This part joins a rotor arm to the frame of a spraying drone and lets it fold. Origin: on the arm tube's axis at the fold; x runs outward, z up. The tube, 40 mm outside, starts at x = 4; its cables need a 30 mm opening behind it.

The fold axis passes y = 30 and leans 5.5° outward at the top. All that follows is square to it. An 8 mm pin in flanged bushes (10 mm outside, 6.5 long, 1 mm flanges) sits in a frame fork 50.2 mm wide. In flight the frame's flat face is at x = -12. Folded by 136°, the frame's wall lies on a line through (-1.1, 12.0) and (8.5, 24.2) from the pin, in the arm's axes.

A lock roller pushes inward with 800 N on the 2.8 mm head of an M4 setting screw at y = -42, between links 9 mm apart. Its face is at x = 8.

Peak thrust is 270 N at x = 618, upward on a rear arm and downward on a front one, where the part is turned over. Outdoors, with chemicals. We need 40,000 a year.

Thrust bends the joint with 270 N × 0.618 m = 167 N m. Socket, stop, ears and lock lug all meet within 60 mm of the arm's length, so one A380 die casting is stiffer and cheaper at 40,000 a year than joined pieces.

The socket is 46 mm outside and bored to 40.3, which leaves 0.15 mm all round for adhesive over 44 mm of tube. Two M4 screws, above and below, back up the bond.

The ears are about 7 mm thick and stand 41 mm apart between their middles. If the pin alone took the moment, each would carry 167 / 0.041 = 4.1 kN, or 63 MPa under a bush barrel of 10 × 6.5 mm. Their bores are reamed in line. A 5 mm flange forms the flight stop, and a finger on each ear meets the frame's wall when folded.

The lock lug is about 8 mm thick, so that it passes between the links. Its M4 thread lies along the roller's push, and the screw's head sets the preload.

The model, in build123d:

```python
"""Arm root right."""

import functools
import math
from build123d import *

ARM_ANGLE = 44
TUBE_START = 4
SOCKET_D, SOCKET_BORE, SOCKET_END, SOCKET_SCREW, SOCKET_PAD = 46, 40.3, 48, 37, 24.5
FOLD, FOLD_CANT, PIVOT_SIDE, STOP_FACE = 136, 5.5, 30, -12
EAR_OUT = 24
EAR_T = 7
NECK_APEX = 20
NECK_FOOT = (-71, 42)
CAM_PIN = (23, -42)
LUG_T = 8.2
LUG_FACE = 8
ADJUSTER_HEAD, ADJUSTER_TRAVEL = 2.8, 0.7  # the hexagon screw that sets a lock
ADJUSTER_SEAT = LUG_FACE - ADJUSTER_HEAD - ADJUSTER_TRAVEL
CUT = Mode.SUBTRACT
X = Vector(1, 0, 0)
Z = Vector(0, 0, 1)
ORIGIN = Vector(0, 0, 0)


def sin(degrees):
    return math.sin(math.radians(degrees))


def cos(degrees):
    return math.cos(math.radians(degrees))


def tan(degrees):
    return math.tan(math.radians(degrees))


def spun(x, y, degrees):
    return x * cos(degrees) - y * sin(degrees), x * sin(degrees) + y * cos(degrees)


def spot(frame, *point):
    """A point of that frame, in its parent."""
    return (frame * Pos(Vector(*point))).position


def way(frame, *direction):
    return spot(frame, *direction) - frame.position


def in_corner(along, across):
    """A place given along and across the arm in flight, from the pin and in the axes of the drone's frame, 44° from the arm's."""
    return spun(along, across - PIVOT_SIDE, -ARM_ANGLE)


CANT = Rot(0, FOLD_CANT, 0)


def outline(plane, corners):
    """A sketch through corners (x, y) or (x, y, radius)."""
    runs = []
    for before, corner, after in zip(corners[-1:] + corners[:-1], corners, corners[1:] + corners[:1]):
        here = Vector(corner[:2])
        if len(corner) < 3 or not corner[2]:
            runs.append([here])
            continue
        back, on = (Vector(before[:2]) - here).normalized(), (Vector(after[:2]) - here).normalized()
        half = back.get_angle(on) / 2
        reach = corner[2] / tan(half)
        runs.append([here + back * reach, here + (back + on).normalized() * (corner[2] / sin(half) - corner[2]), here + on * reach])
    edges = []
    for run, following in zip(runs, runs[1:] + runs[:1]):
        if len(run) == 3:
            edges.append(Edge.make_three_point_arc(*run))
        if (following[0] - run[-1]).length > 1e-6:
            edges.append(Edge.make_line(run[-1], following[0]))
    return plane * Face(Wire(edges))


def inset(corners, by):
    """The same corners with every side moved inward."""
    turn = math.copysign(1, sum(a[0] * b[1] - a[1] * b[0] for a, b in zip(corners, corners[1:] + corners[:1])))
    moved = []
    for before, corner, after in zip(corners[-1:] + corners[:-1], corners, corners[1:] + corners[:1]):
        here = Vector(corner[:2])
        a, b = (here - Vector(before[:2])).normalized(), (Vector(after[:2]) - here).normalized()
        here += Z.cross(a + b) * (turn * by / (1 + a.dot(b)))
        radius = max(corner[2] - math.copysign(1, turn * a.cross(b).Z) * by, 0.2) if len(corner) > 2 and corner[2] else 0
        moved.append((here.X, here.Y, radius))
    return moved


def box(x0, x1, y0, y1, r=0):
    return [(x0, y0, r), (x1, y0, r), (x1, y1, r), (x0, y1, r)]


def lofted(sketches, ruled=True):
    return Solid.make_loft([sketch.outer_wire() for sketch in sketches], ruled)


def prism(plane, corners, height, draft=0, both=False, along=None):
    """An extrusion that narrows by its draft; both: to each side of the plane; along: at a slant."""
    step = plane.z_dir * height if along is None else along * (height / along.dot(plane.z_dir))
    if not draft:
        return Solid.extrude(outline(plane, corners).moved(Pos(-step if both else ORIGIN)), step * (2 if both else 1))
    end = outline(plane, inset(corners, step.length * tan(draft)))
    return lofted([end.moved(Pos(-step))] * both + [outline(plane, corners), end.moved(Pos(step))])


def rod(start, direction, d, length, draft=0):
    plane = Plane(Vector(start), z_dir=direction)
    return Solid.make_cone(d / 2, d / 2 - length * tan(draft), length, plane) if draft else Solid.make_cylinder(d / 2, length, plane)


def turned(profile, start=ORIGIN, direction=Z):
    """A body of revolution from its (radius, height) corners."""
    return Plane(Vector(start), z_dir=direction) * Solid.revolve(outline(Plane.XZ, profile), 360, Axis.Z)


def hole(at, along, d, depth, **more):
    """A drilled hole; more: tap and tap_depth, or ream."""
    return dict(at=tuple(Vector(at)), along=tuple(Vector(along).normalized()), d=d, depth=depth, **more)


def drill(holes):
    """Cuts the holes, each with its drill's point, into the piece being built."""
    for h in holes:
        r, depth = h.get("ream", h["d"]) / 2, h["depth"]
        mouth = [(h["tap"] / 2, -1), (h["tap"] / 2, h["tap_depth"]), (r, h["tap_depth"])] if "tap" in h else [(r, -1)]
        add(turned([(0, -1), *mouth, (r, depth), (0, depth + r / tan(59))], h["at"], h["along"]), mode=CUT)


def arm_root_holes():
    return [hole(spot(CANT, 0, PIVOT_SIDE, EAR_OUT), way(CANT, -Z), 9.8, 2 * EAR_OUT + 3, ream=10),  # H7 for flanged bushes 8 x 10
            hole(spot(CANT, ADJUSTER_SEAT, CAM_PIN[1], 0), way(CANT, -X), 3.3, 14, tap=4, tap_depth=12.8),
            *[hole((SOCKET_SCREW, 0, side * SOCKET_PAD), Z * -side, 3.3, 8, tap=4, tap_depth=6.5) for side in (1, -1)]]


def socket_core():
    return turned([(0, TUBE_START), (19.56, TUBE_START), (19.95, SOCKET_END - 1), (20.8, SOCKET_END), (20.8, SOCKET_END + 1), (0, SOCKET_END + 1)],
                  direction=X)


def fold_stop():
    """Heel and tip of the finger that lies on the frame's wall (its neck) when the arm is folded, from the pin."""
    apex = Vector(in_corner(STOP_FACE, NECK_APEX))
    wall = (Vector(NECK_FOOT) - apex).normalized()
    return [spun(p.X, p.Y, ARM_ANGLE - FOLD) for p in (apex - wall * 4.5, apex + wall * 11)]


@functools.cache
def make_arm_root(raw=False):
    """Right-hand arm root: socket, stop flange, two ears with their fold stops, and the lock's lug."""
    across, flat = Plane(CANT * Location(Plane.XZ)), Plane(CANT * Pos(0, PIVOT_SIDE, 0))
    heel, finger = fold_stop()
    ear = [(STOP_FACE - 1, -PIVOT_SIDE), (30, -PIVOT_SIDE), (finger[0] + 9, finger[1], 3), finger, heel, (STOP_FACE - 1, heel[1], 10)]
    with BuildPart() as root:
        add(turned([(0, -20), (SOCKET_D / 2, -20), (SOCKET_D / 2, SOCKET_END, 1), (0, SOCKET_END)], direction=X))
        add(rod((SOCKET_SCREW, 0, -30), Z, 9, 60) & prism(Plane.XZ, box(0, 60, -SOCKET_PAD, SOCKET_PAD), 6, 0.55, both=True))
        add(prism(across, box(-20, STOP_FACE + 5, -23.2, 23.2), 27.5, 1))
        add(prism(across, box(-20, STOP_FACE + 5, -23.2, 23.2), -22, 1))
        for side in (1, -1):
            low, high = sorted((side * (EAR_OUT - EAR_T), side * (EAR_OUT + 0.22)))
            add(prism(across, box(-20, 45, low, high), -60, 0.55) & prism(flat, ear, 30, both=True))
        lug = [(STOP_FACE, -18), (-4.5, -48, 2), (ADJUSTER_SEAT - 0.08, -48, 1), (ADJUSTER_SEAT + 0.08, -36, 2), (9, -27), (14, -18)]
        add(prism(across, box(-20, 20, -LUG_T / 2 - 0.3, LUG_T / 2 + 0.3), 50, 0.55) & prism(Plane(CANT), lug, 10, both=True))
        split(bisect_by=Plane(CANT * Location(Plane.YZ.offset(STOP_FACE))), keep=Keep.TOP)
        add(socket_core(), mode=CUT)
        add(rod((-16, 0, 0), X, 38, 16 + TUBE_START, 3), mode=CUT)
        if not raw:
            add(rod((TUBE_START, 0, 0), X, SOCKET_BORE, SOCKET_END), mode=CUT)  # bored for a bond line of 0.15
            drill(arm_root_holes())
    return root.part


result = make_arm_root()
```
